Each drive wheel of a patrol robot is turned by its own short axle, so six are needed a year. Measured outward from the robot's centre plane, the axle runs in bearing rings of 20 mm bore at 3.5 to 34.5 and 192 to 223, and carries a mitre gear at 127 to 155 and a wheel hub at 223 to 255, both with 20 mm bores and keyways for 6 mm keys; a loose spacer and shim fill the gap from gear to outer bearing. At worst the wheel, centred at 250, carries the robot's full 775 N while the drive gives its peak of 16 N m, which loads the gear's teeth with 640 N at 130 from the centre plane.

The wheel overhangs the outer bearing's middle by 42.5 mm, so 775 N bends the axle by 33 N m. The tooth force adds about 30 N m between the bearings. Even if both peaks met at the gear's key seat, where about 640 mm³ of section modulus is left, the bending stress would be 98 MPa. C45 yields at about three times that, so I turn the axle from C45 bar and blacken it.

The seats are 19.98 mm, so bearings, gear and hub slide on. Between 35.5 and 127 mm the axle is 25 across. That shoulder places the gear, and an M8 screw in the outer end clamps gear, shim, spacer, bearing ring and hub against it in one stack. The axle ends at 254, 1 mm inside the hub, so that the washer presses on the hub and not on the axle.

Both key seats are 22 mm long and 3.5 deep, and lie in line, so they are milled in one setting.

The model, in CadQuery:

```python
"""Axle."""

import cadquery as cq

RIB = 3
RIB_X = 187
AXLE_D, AXLE_FIT, AXLE_TAP = 20, 19.98, 22
MOTOR_X = 105
MITRE_BACK = 50
MITRE_LENGTH = 28
UNIT_RING = (2, 33)
KEY, KEY_SEAT = (22, 6), 3.5  # DIN 6885 A 6x6x22
HUB_X, HUB_L = RIB_X + RIB + UNIT_RING[1], 32
SHOULDER_X = (RIB / 2 + UNIT_RING[1] + 1, MOTOR_X + MITRE_BACK - MITRE_LENGTH)
AXLE_X = (4, HUB_X + HUB_L - 1)
KEY_X = (SHOULDER_X[1] + MITRE_LENGTH / 2, HUB_X + 15)

shoulder = (
    cq.Workplane("XY", origin=(0, 0, SHOULDER_X[0]))
    .circle(25 / 2)
    .extrude(SHOULDER_X[1] - SHOULDER_X[0])
)

keyways = (
    cq.Workplane("YZ", origin=(AXLE_D / 2 - KEY_SEAT, 0, 0))
    .pushPoints([(0, z) for z in KEY_X])
    .slot2D(*KEY, angle=90)
    .extrude(KEY[1])
)

bore = (
    cq.Workplane("XY", origin=(0, 0, AXLE_X[1] - AXLE_TAP))
    .circle(8 / 2)
    .extrude(AXLE_TAP + 1)
)

result = (
    cq.Workplane("XY", origin=(0, 0, AXLE_X[0]))
    .circle(AXLE_FIT / 2)
    .extrude(AXLE_X[1] - AXLE_X[0])
    .faces("<Z or >Z")
    .edges()
    .chamfer(1)
    .union(shoulder)
    .cut(keyways)
    .cut(bore)
)
```
